This door closes the left half of a control cabinet and carries its cooling fan. Sizes run from the upright pivot axis toward the cabinet's middle, up from the lower hinge bracket, and back from the front plane. The jamb is 15 mm outside the axis, and a second door meets this one at 443 mm. The upper bracket is at 575 mm. Pivot pins are 6 mm thick, 10 mm back, with a 1.6 mm washer under the door. Closed, it rests on an upright bar 21 mm back, where a magnet 19.5 mm long holds it. The 92 mm fan has an 88 mm bore and M4 inserts on an 82.5 mm square, centred at 203 mm and 294 mm up. Its four screws also hold a wire finger guard on the door's front. A 3 mm tongue on the free edge, 10 mm back and 202 mm up, locks behind the other door. An earth strap ends on an M5 stud. 200 a year.

A magnet has to hold the door, so it is steel: 1.5 mm DC01, laser-cut, folded and powder coated. With the front sheet 1.5 mm thick, the magnet just touches its back.

All four edges are folded back 21 mm. That stiffens the flat face, and the free edge's flange lands on the bar as the closing stop. It also gives the tongue a face to be welded to. The top and bottom flanges carry the pivots in 6.3 mm holes, so no separate hinges are needed.

The pan is 453.5 mm wide, which leaves 3 mm at the jamb and 1.5 mm to the cabinet's middle. It is 571.8 mm high, so it stands on the washer with 1.6 mm free above.

A 90 mm hole clears the fan's bore, with four 4.5 mm holes round it. The earth stud is pressed into the bottom flange near the hinge, where its strap moves least.

CAD program (CadQuery, mm):

```python
"""Left door.

x runs to the right from the cabinet's middle, so the pivot axis stands at x = -443. y runs back from the door's face,
and z up from its foot, 1.6 above the lower bracket. SKIRT_Z, APRON_Z, FRAME_LOW, DOOR_Z and FAN_AT give heights from the floor.
"""

import cadquery as cq

SHEET = 1.5
FOLD = 2 * SHEET  # outer radius of a bend
CLEAR = {3: 3.4, 4: 4.5, 5: 5.5, 6: 6.6, 8: 9, 10: 11}
STUD_HOLE = 5
SKIRT_Z = 90
APRON_Z = 682
JAMB = 458
FOOT_T = 12
FRAME_LOW = SKIRT_Z + FOOT_T
DOOR_DEPTH, DOOR_GAP = 21, 3
PIVOT_X, PIVOT_IN = JAMB - 15, 10
LUG_T, WASHER_T = 5, 1.6
DOOR_Z = FRAME_LOW + WASHER_T
DOOR_H = APRON_Z - LUG_T - WASHER_T - DOOR_Z
FAN_AT, FAN_PITCH = (-240, 396), 82.5  # 92 mm fan
DOOR_EARTH = (395, 12)


def folded(channel, along):
    """Rounds the two bends of a channel that opens toward +y."""
    channel = channel.edges(along).edges(">>Y[1]").fillet(FOLD - SHEET)
    return channel.edges(along).edges("<Y").fillet(FOLD)


def pan(x, z, depth):
    """A sheet's face at y = 0, with four flanges."""
    (x0, x1), (z0, z1) = x, z
    sides = (
        cq.Workplane("XY", origin=(0, 0, z0 + FOLD))
        .polyline([
            (x0, depth), (x0, 0), (x1, 0), (x1, depth),
            (x1 - SHEET, depth), (x1 - SHEET, SHEET), (x0 + SHEET, SHEET), (x0 + SHEET, depth),
        ])
        .close()
        .extrude(z1 - z0 - 2 * FOLD)
    )
    ends = (
        cq.Workplane("YZ", origin=(x0 + FOLD, 0, 0))
        .polyline([
            (depth, z1), (0, z1), (0, z0), (depth, z0),
            (depth, z0 + SHEET), (SHEET, z0 + SHEET), (SHEET, z1 - SHEET), (depth, z1 - SHEET),
        ])
        .close()
        .extrude(x1 - x0 - 2 * FOLD)
    )
    return folded(sides, "|Z").union(folded(ends, "|X"))


fan = (FAN_AT[0], FAN_AT[1] - DOOR_Z)

pivot_holes = cq.Workplane("XY").center(-PIVOT_X, PIVOT_IN).circle(6.3 / 2).extrude(DOOR_H)
earth_hole = cq.Workplane("XY").center(-DOOR_EARTH[0], DOOR_EARTH[1]).circle(STUD_HOLE / 2).extrude(SHEET)
fan_hole = cq.Workplane("XZ").center(*fan).circle(90 / 2).extrude(-SHEET)
fan_screws = (
    cq.Workplane("XZ")
    .center(*fan)
    .rarray(FAN_PITCH, FAN_PITCH, 2, 2)
    .circle(CLEAR[4] / 2)
    .extrude(-SHEET)
)

door = (
    pan((DOOR_GAP - JAMB, -DOOR_GAP / 2), (0, DOOR_H), DOOR_DEPTH)
    .cut(pivot_holes)
    .cut(earth_hole)
    .cut(fan_hole)
    .cut(fan_screws)
)

result = door
```
